A cast connector box at the foot of a welding robot needs a lid that also carries the heavy socket for all motor power. Measured from the middle of the box's mouth, its rim is 200 x 160 mm outside with M6 threads at (±89, ±69). The socket has a flange of 165 x 90 with holes for M6 at (±74, ±35), and a body of 112 x 74 that reaches 16 mm behind the flange. The lid must take the push and pull of plugging, seal against hose water and grinding dust, and let the socket be fitted before the box is closed. We need 1,500 a year.

Everything this lid joins is flat, so a flat plate does the job: S235, laser-cut, tapped, tumbled, given one weld stud and powder-coated. Its outline follows the rim at 200 x 160 with 13 mm corners.

The thickness comes from the socket's screws. They thread straight into the plate, and 4 mm gives an M6 four full turns without loose nuts inside the box. So the socket is screwed on at the bench and the lid goes on as one unit.

The window is 120 x 82. It leaves the socket's body 4 mm all round, and the flange still covers the edge by 4 mm on its long sides and 22.5 mm at its ends for the gasket. Four 6.6 mm holes at the corners take the box's screws.

The lid has its own earth connection. The socket brings 400 V onto it, and with powder coat and gaskets in between, the screws alone can't be trusted to earth it. So an M6 weld stud, 16 mm long, stands on its inner face at (0, -57), 20 mm from the edge of the socket's body. The stud and its foot are masked from the powder like the taps, and it takes a 6 mm² lead to the socket's earth terminal, which is fitted at the bench with the socket. A weld stud needs no hole, so it opens no way for water.

The model, in CadQuery:

```python
"""Motor socket lid."""

import cadquery as cq

CLEAR = {3: 3.4, 4: 4.5, 5: 5.5, 6: 6.6, 8: 9, 10: 11, 12: 13.5, 16: 17.5, 24: 26}  # ISO 273


def corners(w, h, x=0, y=0):
    return [(x + a * w / 2, y + b * h / 2) for a, b in ((1, 1), (-1, 1), (-1, -1), (1, -1))]


BOX_W = 200
BOX_H = 160
BOX_LID = 4
BOX_LID_FIXING = corners(BOX_W - 22, BOX_H - 22)
X30_TAPS = corners(148, 70)
X30_TAP_D = 6
EARTH_STUD_AT, EARTH_STUD_D, EARTH_STUD_LENGTH = (0, -57, 0), 6, 16  # M6 weld stud on the inner face, kept free of powder

x30_window = cq.Workplane("XY").rect(120, 82).extrude(BOX_LID).edges("|Z").fillet(3)
earth_stud = cq.Workplane("XY", origin=EARTH_STUD_AT).circle(EARTH_STUD_D / 2).extrude(-EARTH_STUD_LENGTH)

lid = (
    cq.Workplane("XY")
    .rect(BOX_W, BOX_H)
    .extrude(BOX_LID)
    .edges("|Z")
    .fillet(13)
    .cut(x30_window)
    .faces(">Z")
    .workplane(origin=(0, 0, BOX_LID))
    .pushPoints(BOX_LID_FIXING)
    .hole(CLEAR[6])
    .faces(">Z")
    .workplane(origin=(0, 0, BOX_LID))
    .pushPoints(X30_TAPS)
    .hole(X30_TAP_D)
    .union(earth_stud)
)

result = lid
```
